A tool slide may float 5 mm and no further. At the end of that travel a steel cross bar on the moving half has to meet something solid on the fixed aluminium block.

- The block's end face has an M4 hole, 10.5 mm deep, with a 5 mm mouth.
- At home the bar's face is 28 mm from the block's.
- The bar (30 HRC) ends 3 mm below the hole's axis; contact must stay wholly on it.
- The load is 3.5 kN along the axis, when the tool overtravels.
- The length has to be exact, since it alone sets the travel.
- It is fitted with a spanner and works in a dry, dusty place.
- One per slide, 300 a year.

28 mm less 5 mm of travel makes a post 23 mm high. It is turned from 16MnCr5 hexagon bar; then its face is case hardened and ground to the exact length. Blackening suits a piece this deep inside the slide.

The bar ends 3 mm below the axis, so the contact face is only 5 mm across. At 3.5 kN that makes 178 MPa, which both steels take.

At the other end the aluminium decides. A hexagon of 7 mm across flats leaves 22.8 mm² of shoulder outside the 5 mm mouth, and so 154 MPa, well below the yield of a strong aluminium alloy. The flats run almost the whole height, so a spanner fits nearly anywhere. The M4 stud is 9 mm long; it only holds the post, since the shoulder takes the blow. Its relief has a rounded root.

CAD program (OpenSCAD, mm):

```openscad
// Travel stop. It stands upright here: the shoulder that lies on the block is at z = 0, the face that meets the bar is at the top.

$fn = 96;

// A thread: [d, pitch]
M4 = [4, 0.7];
edge = 0.5;  // the turned outline passes the hexagon's corners by this much
relief_r = 0.5;  // root of a thread relief
stroke = 5;
block_length = 100;
stop_crown = 30;
post_af = 7;
post_face_d = 5;
post_stud = 9;
plate_x = -14.5;  // middle of the moving half's plate, from the block's middle, at home
bracket_x = -70;
bracket_thick = 13;
bracket_face_x = plate_x + bracket_x + bracket_thick / 2;
post_height = -block_length / 2 - bracket_face_x - stroke;

// Diameter and width of the relief at a male thread's shoulder.
function thread_relief(thread) =
    [round(10 * (thread[0] - 1.6 * thread[1])) / 10, 2 * thread[1]];

// The half section of a threaded stud below z = 0, from its rounded relief to its tip.
function stud(thread, length) =
    let (
        relief = thread_relief(thread),
        r = thread[0] / 2,
        root = relief[0] / 2,
        relief_width = relief[1]
    )
    [
        for (a = [90:7.5:180])
            [root + relief_r + relief_r * cos(a), -relief_r + relief_r * sin(a)],
        [root, -relief_width],
        [r, -relief_width - (r - root)],
        [r, -length + (r - root)],
        [root, -length]
    ];

module travel_stop(af, face_d, height, thread, stud_length) {
    face_r = face_d / 2;
    outer_r = af / sqrt(3) + edge;

    intersection() {
        rotate_extrude()
            polygon(concat(
                [
                    [0, height],
                    [face_r, height],
                    [outer_r, height - (outer_r - face_r) * tan(stop_crown)],
                    [outer_r, 0]
                ],
                stud(thread, stud_length),
                [[0, -stud_length]]
            ));
        cylinder(r = af / sqrt(3), h = 2 * (height + stud_length), center = true, $fn = 6);
    }
}

travel_stop(post_af, post_face_d, post_height, M4, post_stud);
```
